- Joins the shoulder end and the elbow end of a robot's upper arm, and shows on the outside.
- Datum: the shoulder face of the lower cast shell. The upper shell's shoulder faces it, in line, 152 mm away.
- Each shell has a spigot 81.9 mm across and 16 mm long that points into this part. Six dimples, 3.1 mm wide and 1 mm deep, lie round it 2.8 mm from the shoulder, the first 30° from the joint axis, then every 60°.
- Outside, each shell is 90 mm across. A rubber ring 4.5 mm wide and 1 mm thick lies against each shoulder and must end flush.
- A wire bundle runs along the inside.
- Load: up to 107 N·m of bending, reversing.
- Splashes and daily wiping.
- 600 a year.

Bending sets the section, and the two spigots set the bore. I turn the tube from 6061-T6, from both ends, with one straight 82 mm bore: it fits both spigots with 0.1 mm of play for adhesive and leaves the wires a smooth wall.

The ends are 90 mm across, to meet the shells. Two gentle arcs lead down to an 86 mm waist, where the wall is 2 mm. The section modulus there is 10,800 mm³, so 107 N·m gives about 10 MPa.

Each end is stepped down to 88 mm over 4.5 mm for the rubber ring. The 3 mm of wall left there holds six turns of an M3 thread. Six set screws at each end enter the spigot's dimples, fix the angle and back up the bond, and the ring then hides them. If the bond alone carries the bending, its shear peaks at 107,000 / (π × 41² × 16) = 1.3 MPa, where a structural epoxy holds over 10. In torsion the same moment would give only 107,000 / (2π × 41² × 16) = 0.6 MPa. Paint matches it to the shells.

The model, in CadQuery:

```python
"""Upper arm tube."""

import cadquery as cq

UPPER_ARM = 280
LEAD_IN = 0.4
SPIGOT_L, SPIGOT_WALL = 16, 4
SET_SCREWS = 6
SET_SCREW = 3

BRANCH, BRANCH_R, SCREWS_AT = 64, 45, 2.8
ARM_TUBE_L = UPPER_ARM - 2 * BRANCH
ARM_WAIST_R, ARM_BORE_R, ARM_FLARE = 43, 41, 40
ARM_RING_W, ARM_RING_T = 4.5, 1
TUBE_LAND, SOCKET_DEPTH = 10, SPIGOT_L + 1

length = ARM_TUBE_L
waist_r = ARM_WAIST_R
bore_r = ARM_BORE_R
flare_l = ARM_FLARE

end_r, socket_r = BRANCH_R, BRANCH_R - SPIGOT_WALL
middle_r, middle_z = (end_r + waist_r) / 2, (TUBE_LAND + flare_l) / 2

piece = (
    cq.Workplane("XZ")
    .moveTo(bore_r, SOCKET_DEPTH + 3)
    .lineTo(socket_r, SOCKET_DEPTH)
    .lineTo(socket_r, LEAD_IN)
    .lineTo(socket_r + LEAD_IN, 0)
    .lineTo(end_r - ARM_RING_T, 0)
    .lineTo(end_r - ARM_RING_T, ARM_RING_W)
    .lineTo(end_r, ARM_RING_W)
    .lineTo(end_r, TUBE_LAND)
    .tangentArcPoint((middle_r, middle_z), relative=False)
    .tangentArcPoint((waist_r, flare_l), relative=False)
    .lineTo(waist_r, length - flare_l)
    .tangentArcPoint((middle_r, length - middle_z), relative=False)
    .tangentArcPoint((end_r, length - TUBE_LAND), relative=False)
    .lineTo(end_r, length - ARM_RING_W)
    .lineTo(end_r - ARM_RING_T, length - ARM_RING_W)
    .lineTo(end_r - ARM_RING_T, length)
    .lineTo(socket_r + LEAD_IN, length)
    .lineTo(socket_r, length - LEAD_IN)
    .lineTo(socket_r, length - SOCKET_DEPTH)
    .lineTo(bore_r, length - SOCKET_DEPTH - 3)
    .close()
    .revolve(360, (0, 0), (0, 1))
    .clean()
)

set_screw = (
    cq.Workplane("YZ", origin=(socket_r - 1.5, 0, 0))
    .circle(SET_SCREW / 2)
    .extrude(SPIGOT_WALL + 1.5)
)
for z in (SCREWS_AT, length - SCREWS_AT):
    for k in range(SET_SCREWS):
        angle = 30 + k * 360 / SET_SCREWS
        piece = piece.cut(set_screw.rotate((0, 0, 0), (0, 0, 1), angle).translate((0, 0, z)))

result = piece
```
